Under a drone's port wing, a 16 mm carbon boom with a lift rotor at each end hangs from two collars 138 mm apart, and this is the front one. Taking the boom's axis as datum, the wing's slightly curved underside is about 17 mm above, and two M3 bolts come down 20 mm to either side and end, with their nuts on, 18.5 mm below. Each runs in two 5 mm aluminium sleeves, end on end: the upper is bonded in the wing and ends 9.5 mm above, the lower ends 12 mm below. Three 3 mm motor leads, two side by side with one under them, run along the boom's underside and must be laid in with their 5 mm plugs already on. One rotor at its full 30 N, 270 mm ahead, with the other idle pushes the collar up with 89 N; the rear rotor alone, 292 mm behind the rear collar, pulls it down with 63 N. The boom must neither slide nor turn; two are needed a year, for outdoor use.

The 89 N presses the collar against the wing, so its top is cut to the wing's underside and seats over the full 50 x 18 mm. PETG is tougher than the wing's plastic and prints without tooling. The collar lies on its end face with the bore upright, so the beads run round the boom and take the clamping pull along their length.

The bore is 16.2 mm, leaving 0.1 mm all round for epoxy, which keeps the boom from creeping round. A slit 7.6 mm wide opens it downward. The plugs pass through, and the upper pair of leads, 6.1 mm wide, lies inside.

Two ears carry an M3 pinch bolt 16 mm below the axis. That is about as close as the leads allow: the lowest one ends 13.8 mm down and the bolt begins at 14.5. The bolt sets the boom while the epoxy hardens and shuts the leads in. Lay the leads in and tighten it before the two wing bolts go in, since their ends and nuts bar its way. The sleeves sit in 5.3 mm holes, which leaves room for glue. Only the lower ones are glued in, while the collar is bolted up against the wing; the upper ones stay dry as dowels, so that the boom can come off. That glue carries the 63 N downward at 0.1 MPa.

The model, in CadQuery:

```python
"""Port front boom collar.
It is built in the aircraft's axes: x to port, y aft, z up, with the boom's axis at x = 421, z = 100.
The result has its origin on that axis at the collar's middle, z aft along the boom and y down, away from the wing."""

import math
import cadquery as cq

SIDES = (1, -1)  # port, starboard
GLUE = 0.1  # bond line
SLIP = 0.3  # play of printed bores, pockets and hatch seams
WING = ((136, -125, 118, 164, 112), (711, -100, 134, 115, 126), 0.03, 0.11)  # NACA 3411
TRAILING_EDGE = 0.9
WING_JOINTS = (WING[0][0], 215, 464, WING[1][0])
BOOM_X = 421
BOOM_Z = 100
BOOM_D = 16
BOOM_BOLT_X = 20
BOOM_BOLT_Y = (-75, 63)
COLLAR, COLLAR_DROP = (50, 18), 12
EARS_W, EAR_DROP, PINCH_DROP, SLIT_W = 18, 21, 16, 7.6  # the collar's own pinch bolt, under the leads
SLEEVE_D = 5
M3_CLEAR = 3.4


def naca(u, chord, camber, thick):
    """Height of the camber line, and half the thickness, at the share u of the chord."""
    line = camber * ((0.8 * u - u * u) / 0.16 if u < 0.4 else (0.2 + 0.8 * u - u * u) / 0.36)
    half = 5 * thick * (0.2969 * math.sqrt(u) - 0.126 * u - 0.3516 * u ** 2 + 0.2843 * u ** 3 - 0.1036 * u ** 4)
    return line * chord, half * chord + u * TRAILING_EDGE / 2


def foil(lead, trail, camber, thick):
    """An aerofoil section."""
    lead, run = cq.Vector(*lead), cq.Vector(*trail) - cq.Vector(*lead)
    chord, aft = run.Length, run.normalized()
    up = cq.Vector(0, 0, 1)
    up = (up - aft * up.dot(aft)).normalized()

    def point(t):
        u = 1 - math.cos(math.pi * t / 2)
        line, half = naca(u, chord, camber, thick)
        return lead + aft * (u * chord) + up * (line + math.copysign(half, t))

    def skin(t):
        """The lower skin from t = -1, or the upper one from t = 0."""
        rates = [
            (point(min(u + 0.005, 1)) - point(max(u - 0.005, -1))) * (1 / (14 * 0.005 * (2 - abs(u))))
            for u in (t, t + 1)
        ]
        return cq.Edge.makeSpline(
            [point(t + k / 14) for k in range(15)], tangents=rates, parameters=list(range(15)), scale=False
        )

    top, bottom = point(1), point(-1)
    tail = cq.Edge.makeThreePointArc(top, (top + bottom) * 0.5 + aft * (0.4 * TRAILING_EDGE), bottom)
    return cq.Wire.assembleEdges([skin(-1), skin(0), tail])


def station(surface, x):
    inner, outer, camber, thick = surface
    _, lead_y, lead_z, trail_y, trail_z = (
        a + (b - a) * (x - inner[0]) / (outer[0] - inner[0]) for a, b in zip(inner, outer)
    )
    return (x, lead_y, lead_z), (x, trail_y, trail_z), camber, thick


def panel(surface, x0, x1):
    return cq.Solid.makeLoft([foil(*station(surface, x)) for x in (x0, x1)], True)


def boom_collar(end):
    """A slit collar that seats on the wing's underside. Its pinch bolt holds the boom as it is set and shuts the leads in; epoxy in the bore keeps it from creeping round."""
    (w, length), y = COLLAR, BOOM_BOLT_Y[end]
    middle = (BOOM_X, y, BOOM_Z)
    section = cq.Workplane("XZ", origin=middle)

    block = section.center(0, 22 - COLLAR_DROP).rect(w, 44).extrude(length / 2, both=True).edges("|Y").fillet(1)
    ears = (
        cq.Workplane("XZ", origin=middle)
        .rect(EARS_W, 2 * EAR_DROP)
        .extrude(length / 2, both=True)
        .edges("|Y")
        .fillet(1)
    )
    bore = cq.Workplane("XZ", origin=middle).circle(BOOM_D / 2 + GLUE).extrude(length, both=True)
    # the motor leads are laid in from below, with their plugs on
    slit = (
        cq.Workplane("XZ", origin=middle)
        .center(0, -EAR_DROP)
        .rect(SLIT_W, 2 * EAR_DROP)
        .extrude(length, both=True)
    )
    sleeves = (
        cq.Workplane("XY", origin=middle)
        .pushPoints([(s * BOOM_BOLT_X, 0) for s in SIDES])
        .circle((SLEEVE_D + SLIP) / 2)
        .extrude(40, both=True)
    )
    pinch = (
        cq.Workplane("YZ", origin=(BOOM_X, y, BOOM_Z - PINCH_DROP))
        .circle(M3_CLEAR / 2)
        .extrude(EARS_W / 2, both=True)
    )
    wing = cq.Workplane(obj=panel(WING, *WING_JOINTS[1:3]))

    return block.union(ears).cut(bore).cut(slit).cut(sleeves).cut(pinch).cut(wing)


seat = cq.Plane(origin=(BOOM_X, BOOM_BOLT_Y[0], BOOM_Z), xDir=(1, 0, 0), normal=(0, 1, 0))

result = cq.Workplane(obj=boom_collar(0).val().moved(cq.Location(seat).inverse))
```
